Under a robotic mower, a screwed lid shuts the battery bay, and a seal must keep out spray and wet grass after every battery change. The lid has an upward-facing groove 3.6 mm wide and 1.8 mm deep. From the bay's centre, the groove's inner edge is a rectangle of 150 × 84 mm with 8 mm corners. The mating face on the mower is flat. Five screws pull the lid up, at (±84, −29), (±84, 29) and (0, 50) mm, so one long side has none between its corners. Yearly need: 20,000.

The long side without a middle screw is the hard place: 168 mm between screws. A stiff seal would bow the lid there, so the section is small and soft: silicone, 2.2 mm wide and 2.3 mm high.

It stands 0.5 mm out of the groove and is squeezed by 0.5 / 2.3 = 22 % when the lid seats. With 0.7 mm free on each side it can spread, and it fills 5.1 of the groove's 6.5 mm². The ring is pressed in one piece, so there is no joint to open when a dealer takes it out and lays it back. The groove faces up, and the ring simply lies in it while the lid is offered up from below.

The model, in FreeCAD:

```python
"""Battery gasket."""

import FreeCAD as App
import Part
from FreeCAD import Vector

BAY_SIZE = (146, 80)


def block(centre, wide, long, z0, z1, radius):
    corner = Vector(centre[0] - wide / 2, centre[1] - long / 2, z0)
    body = Part.makeBox(wide, long, z1 - z0, corner)
    upright = [e for e in body.Edges if e.BoundBox.ZLength > (z1 - z0) / 2]
    return body.makeFillet(radius, upright)


def bay_ring(start, end, z0, z1):
    wide, long = BAY_SIZE
    outer = block((0, 0), wide + 2 * end, long + 2 * end, z0, z1, 6 + end)
    inner = block((0, 0), wide + 2 * start, long + 2 * start, z0, z1, 6 + start)
    return outer.cut(inner)


gasket = bay_ring(2.7, 4.9, -1.8, 0.5)

result = gasket
Part.show(result)
```
